Visitors need a ledge for a phone or slip at a robot's waist, with a card reader and a code scanner built in. Datum: the frame's front face on the robot's midline; heights are above the floor, mm.
- Frame screws, M4: x ±104, heights 700 and 800.
- The robot's skin lies about 65 ahead of the frame. The ledge should stand out at least 75 beyond it.
- Card reader: antenna 96 wide, reaching 125 ahead, and read from above through at most 5 of non-metal. M3 at x ±30, height 710.
- Scanner, 22 x 12, looks forward at height 661 with its nose 73 ahead. Its bracket has M3 screws at x 31 and 45, height 661. It needs a window.
- A drawer 138 wide passes from height 780 up.
- Load: 2 kg resting, 100 N from a leaning hand at the front edge.
- Wiped daily. 600 a year.

Ledge, scanner hood and mounting plate are one ABS moulding, 3 mm thick, or 2.7 in the hood. ABS lets the card's field through. Ledge and hood are both hollow and open toward the frame, so the mould parts front to back without slides, and both devices go in from behind.

The ledge is 292 mm wide and reaches 152 ahead, nearly 90 beyond the skin. Its top at 778 clears the drawer. The hood ends in a 40 x 14 opening with a flat rim for the window. Inside corners where they stand on the plate have 1.5 mm fillets.

The drawer's gap leaves two ears, each 44 mm wide, for the upper screws. A 100 N hand at the edge makes 15.2 Nm; about the ledge's lower edge, 79 mm below those screws, each pulls 96 N. At the ear's root that is 96 × 22 / 66 = 32 MPa. ABS bears about 40, so this must be tested.

CAD program (CadQuery, mm):

```python
"""Shelf: x across from the robot's midline, y up from the floor, z forward from the frame's front face.
SHELF_NOSE, SHELF_BACK and HOOD_Y are counted backward from the robot's centre; the frame's front face is at -88."""

import math
import cadquery as cq

SIDES = (1, -1)  # left, right
CLEAR = {3: 3.4, 4: 4.5, 5: 5.5, 6: 6.6}  # clearance holes, ISO 273
SHELF_W, SHELF_TOP, SHELF_LOW, SHELF_NOSE, SHELF_BACK = 292, 778, 721, -240, -88
SHELF_CORNER, SHELF_BELLY, SHELF_T = 50, 24, 3
SHELF_PLATE = (236, 632, 815)  # width, bottom, top
SHELF_FIX = [(s * 104, z) for s in SIDES for z in (700, 800)]
HOOD_Z = 661
HOOD_W = 50
HOOD_H = 24
HOOD_Y = -162
SCANNER_FIX = [(x, HOOD_Z) for x in (31, 45)]
READER_FIX = [(s * 30, 710) for s in SIDES]
DRAWER_W = 112
SLIDE_T = 12.7
HANGER_W = DRAWER_W + 2 * SLIDE_T


def shelf_body(inset):
    """The shelf and the scanner's hood, each open behind."""
    reach, half = SHELF_BACK - SHELF_NOSE - inset, SHELF_W / 2 - inset
    low, top, lean = SHELF_LOW + inset, SHELF_TOP - inset, math.tan(math.radians(1))
    drop, corner = (reach + 5) * lean, SHELF_CORNER - inset
    side = (
        cq.Workplane("YZ", origin=(-200, 0, 0))
        .polyline([(low, -5), (top, -5), (top - drop, reach + 5), (low + drop, reach + 5)])
        .close()
        .extrude(400)
    )
    tray = (
        cq.Workplane("XZ", origin=(0, top + 5, 0))
        .polyline([(-half, -5), (half, -5), (half - drop, reach), (drop - half, reach)])
        .close()
        .extrude(top - low + 10)
        .edges("|Y").edges(">Z").fillet(corner)
        .intersect(side)
        .faces("<Y").edges("not <Z").fillet(SHELF_BELLY - inset)
        .faces(">Y").edges("not <Z").fillet(max(4 - inset, 1))
    )
    back, front = 1.3 - 1.8 * inset, -1.8 * inset
    hood = (
        cq.Workplane("XY", origin=(0, HOOD_Z, -5))
        .slot2D(HOOD_W + back, HOOD_H + back)
        .workplane(offset=SHELF_BACK - HOOD_Y - 0.9 * inset + 5)
        .slot2D(HOOD_W + front, HOOD_H + front)
        .loft()
    )
    return tray, hood


def shelf_roots():
    """The plate before its outline is cut, with the fillets in which shelf and hood stand on it"""
    _, low, top = SHELF_PLATE
    tray, hood = shelf_body(0)
    roots = (
        cq.Workplane("XY", origin=(0, (low + top) / 2, 0))
        .rect(2 * SHELF_W, top - low)
        .extrude(SHELF_T)
        .union(tray)
        .union(hood)
    )
    front = roots.faces("|Z").filter(lambda f: 1 < f.Center().z < SHELF_T + 1).val()
    edges = [e for wire in front.innerWires() for e in wire.Edges()]
    return roots.newObject(edges).fillet(SHELF_T / 2)


w, low, top = SHELF_PLATE
outer_tray, outer_hood = shelf_body(0)
tray, hood = shelf_body(SHELF_T)
gap = HANGER_W / 2 + 5  # the printer's drawer passes here

outline = (
    cq.Sketch()
    .polygon([
        (-w / 2, low), (w / 2, low), (w / 2, top), (gap, top), (gap, SHELF_TOP + 1),
        (-gap, SHELF_TOP + 1), (-gap, top), (-w / 2, top), (-w / 2, low),
    ])
    .vertices(">>Y[1]").fillet(3)
    .reset()
    .vertices("<X or >X").fillet(12)
    .reset()
)
behind = cq.Workplane("XY", origin=(0, (low + top) / 2, 0)).rect(2 * SHELF_W, top - low).extrude(-10)
window = (
    cq.Workplane("XY", origin=(0, HOOD_Z, SHELF_BACK - HOOD_Y))
    .slot2D(HOOD_W - 10, HOOD_H - 10)
    .extrude(5, both=True)
)

shelf = (
    cq.Workplane("XY")
    .placeSketch(outline)
    .extrude(2 * SHELF_T, taper=2)
    .intersect(shelf_roots())
    .union(outer_tray)
    .union(outer_hood)
    .cut(behind)
    .cut(tray)
    .cut(hood.faces(">Z").edges().fillet(SHELF_T / 2))
    .cut(window)
    .cut(cq.Workplane("XY").pushPoints(SHELF_FIX).circle(CLEAR[4] / 2).extrude(SHELF_T))
    .cut(cq.Workplane("XY").pushPoints(SCANNER_FIX + READER_FIX).circle(CLEAR[3] / 2).extrude(SHELF_T))
)

result = shelf
```
